A glowing band round the robot's body shows shoppers what it is doing. You have the front half.

It hangs under the front cover, whose 3 mm wall ends at z = 308 above the floor. There the cover's outline stands 301.7 ahead of the body's middle and 279.7 to each side. It is crowned at 1,600 in front and 5,000 at the sides, with R42 corners and sides that toe in 1.5° forward. The rear half of the band meets yours at x = 0 on the right. On the left a tower begins at x = 107; leave a 1.5 mm joint.

The light comes from an LED strip inside, z 299 to 307, whose face lies about 15 mm in from the outline. Safety scanners look out at z = 282, so nothing may hang below z = 290. 300 a year.

The band has the same outline at every height, so it can be cut from flat sheet with no tool. I take 15 mm opal acrylic and laser-cut it. The sheet's thickness becomes the band's height, from z = 293 to 308, and stays above the scanners' view.

It is 10 mm wide. Two millimetres stand proud of the cover, so the light also shows from above. The other eight run inward, under the whole 3 mm edge of the cover, which gives the glue a seat. About 7 mm remain to the LED strip.

The outer corners are R44 and the inner ones R34, parallel to the cover's R42. The right end stops 0.2 mm short of x = 0, for a fine joint with the other half. The left end stops at x = 108.5, 1.5 mm from the tower.

The model, in CadQuery:

```python
"""Front status ring."""

import math
import cadquery as cq

BOTH = (1, -1)
SEAM = 1.5
DRAFT = 1.5
END_CROWN = 1600
SIDE_CROWN = 5000
CORNER_R = 42
LOWER = {"z": 293, "front": (303, 5), "side": (281, 5)}
RING_H = 15
RING_W = 10
RING_PROUD = 2
COVER_BOTTOM, COVER_TOP = LOWER["z"] + RING_H, 683
TOWER_X = -30
TOWER_HALF = 137
TOWER_IN = 135
TOWER_R = 35


def slope(degrees):
    return math.tan(math.radians(degrees))


def reach(band, face, z):
    return band[face][0] - (z - band["z"]) * slope(band[face][1])


def half_plan(z, inset, band=LOWER):
    """Half of a band's outline at a height, raised to the ring's height."""
    base = cq.Workplane("XY", origin=(0, 0, band["z"]))
    plan = base.rect(330, 640).extrude(RING_H).translate((165, 0, 0))
    end_plane = cq.Plane(
        origin=(reach(band, "front", z) - END_CROWN, 0, band["z"]),
        xDir=(0, 1, 0),
        normal=(0, 0, 1),
    )
    plan = plan.intersect(cq.Workplane(end_plane).circle(END_CROWN - inset).extrude(RING_H))
    draft = math.radians(DRAFT)
    for side in BOTH:
        x = -SIDE_CROWN * math.sin(draft)
        y = side * (reach(band, "side", z) - SIDE_CROWN * math.cos(draft))
        plan = plan.intersect(base.center(x, y).circle(SIDE_CROWN - inset).extrude(RING_H))
    return plan.edges("|Z").edges(">X").fillet(CORNER_R - inset)


def tower_gap(gap):
    return (
        cq.Workplane("XY")
        .center(TOWER_X, TOWER_IN + 200 - gap)
        .rect(2 * (TOWER_HALF + gap), 400)
        .extrude(COVER_TOP)
        .edges("|Z")
        .fillet(TOWER_R)
    )


ring = (
    half_plan(COVER_BOTTOM, -RING_PROUD)
    .cut(half_plan(COVER_BOTTOM, RING_W - RING_PROUD))
    .cut(tower_gap(SEAM))
    .cut(cq.Workplane("XY").center(0, -200).rect(0.4, 400).extrude(COVER_TOP))
)

result = ring
```
